Two removable covers on a drone, one at each end, sit on top of aluminium cross beams. This part seals and cushions the joint.

- Each beam's top is flat, 240 x 40 mm. Datum: its middle, y toward the cover.
- Both beams have the same M4 threads: at x = ±62, y = 10, and at x = 0 and ±85, y = -15. The front cover uses the second group and an electronics tray the first; the rear cover uses only the first.
- Clamped, the joint must be 1.0 mm thick.
- Rain, sun, and frequent removal of the covers. It must not stick or take a set.
- One pattern for both ends is preferred, so that the depot stocks a single spare.
- 200 a year.

Silicone suits a joint that is opened often in sun and rain, since it stays springy. The sheet is 1.2 mm thick and is pressed to 1.0, a squeeze of 17%, to follow a moulded surface.

The strip is 236 x 40 mm, 2 mm short of the beam at each end. It has all five holes, at 4.5 mm for M4. That way the same piece fits front and rear, and the unused holes at the rear lie over threads that stay empty.

At 200 a year a cutting die isn't worth its cost, so the outline and holes are laser-cut from sheet. The corners have a 2 mm radius.

The model, in FreeCAD:

```python
"""Cover gasket. A strip on the cross beam's top, in the cross beam's x and y."""

import FreeCAD as App
import Part
from FreeCAD import Vector

SIDES = (-1, 1)
CLEAR = {3: 3.4, 4: 4.5, 5: 5.5, 6: 6.6, 8: 8.4}
CROSS_L = 240
CROSS_W = 40
DECK_SCREWS = [(s * 62, 10) for s in SIDES]  # cross beam, top: controller tray or tail cover
FLANGE_SCREWS = [(x, -15) for x in (-85, 0, 85)]  # cross beam, top: nose cover
GASKET_FREE = 1.2

length = CROSS_L - 4
gasket = Part.makeBox(length, CROSS_W, GASKET_FREE, Vector(-length / 2, -CROSS_W / 2, 0))
corners = [e for e in gasket.Edges if e.BoundBox.ZLength > GASKET_FREE / 2]
gasket = gasket.makeFillet(2, corners)

holes = [
    Part.makeCylinder(CLEAR[4] / 2, GASKET_FREE + 2, Vector(x, y, -1))
    for x, y in DECK_SCREWS + FLANGE_SCREWS
]
gasket = gasket.cut(holes)

result = gasket
Part.show(result)
```
